- Needed: 1,200 a year, six for each spraying drone.
- The part holds a motor pod out from the arm's hinge.
- Datum: the inner end, which stands on the floor of the hinge's socket.
- Socket: 35.1 mm bore over the first 37 mm, with 4 mm pins from above and below at 12 mm.
- Pod: its clamp has a 35 mm bore and grips from 374 mm outward. A 4 mm dowel enters from above at 338 mm and sets the rotor upright.
- Wires up to 5 mm thick run inside and turn up into the pod through an opening from 446 to 464 mm. The lamp lens closes the outer end, and its spigot reaches in to 458 mm.
- Folding draws out up to 45 mm of cable, whose slack lies in the tube as loose turns 27 mm across.
- Load: 160 N of lift at 424 mm.
- Exposed to spray and knocks.

The worst section is at the socket's mouth: 160 N x 387 mm = 62 N m. Tube of 35 x 1.2 mm has a section modulus of 1,041 mm³, which gives 59 MPa. That is low for 6061-T6, and the thin wall keeps weight off the end of the arm. The 32.6 mm bore also holds the 27 mm turns of spare cable.

Socket and clamp both fit stock 35 mm tube, so it is only sawn, drilled in a jig, deburred, rounded at the outer end and anodised black. The length is 449 mm. That fills most of the clamp but leaves 9 mm of the pod's opening free, up to the lens's spigot, for the 5 mm wires to turn up round the end. Square edges there can cut the wires' insulation, so that end is rounded to 0.5 mm, inside and out, before the tube is anodised. Of the 1.2 mm wall, 0.2 mm stays flat between the two.

Holes of 4.1 mm take the pins, through both walls at 12 mm, and the dowel, through the top wall only at 338 mm. One jig drills them all, so hinge and rotor line up.

CAD program (CadQuery, mm):

```python
"""Arm tube."""

import cadquery as cq

FOLD_R = 410
MOTOR_R = 850
TUBE_D = 35
TUBE_WALL = 1.2
SLEEVE_L = 53
SOCKET_DEEP = 37
HINGE_PIN_X = 28
PIN_HOLE = 4.1
POD_IN = -90
ESC_END_WALL = 8
DOWEL_X = POD_IN + ESC_END_WALL / 2
TUBE_END = 25  # the leads turn up round it
END_ROUND = 0.5  # inside and out, so that the end doesn't cut their insulation

TUBE_START = FOLD_R + SLEEVE_L - SOCKET_DEEP
TUBE_L = MOTOR_R + TUBE_END - TUBE_START
TUBE_PIN = FOLD_R + HINGE_PIN_X - TUBE_START
TUBE_DOWEL = MOTOR_R + DOWEL_X - TUBE_START

pin_hole = (
    cq.Workplane("XY")
    .moveTo(TUBE_PIN, 0)
    .circle(PIN_HOLE / 2)
    .extrude(TUBE_D, both=True)
)
dowel_hole = (
    cq.Workplane("XY")
    .moveTo(TUBE_DOWEL, 0)
    .circle(PIN_HOLE / 2)
    .extrude(TUBE_D)
)

result = (
    cq.Workplane("YZ")
    .circle(TUBE_D / 2)
    .circle(TUBE_D / 2 - TUBE_WALL)
    .extrude(TUBE_L)
    .cut(pin_hole)
    .cut(dowel_hole)
    .faces(">X")
    .edges()
    .fillet(END_ROUND)
)
```
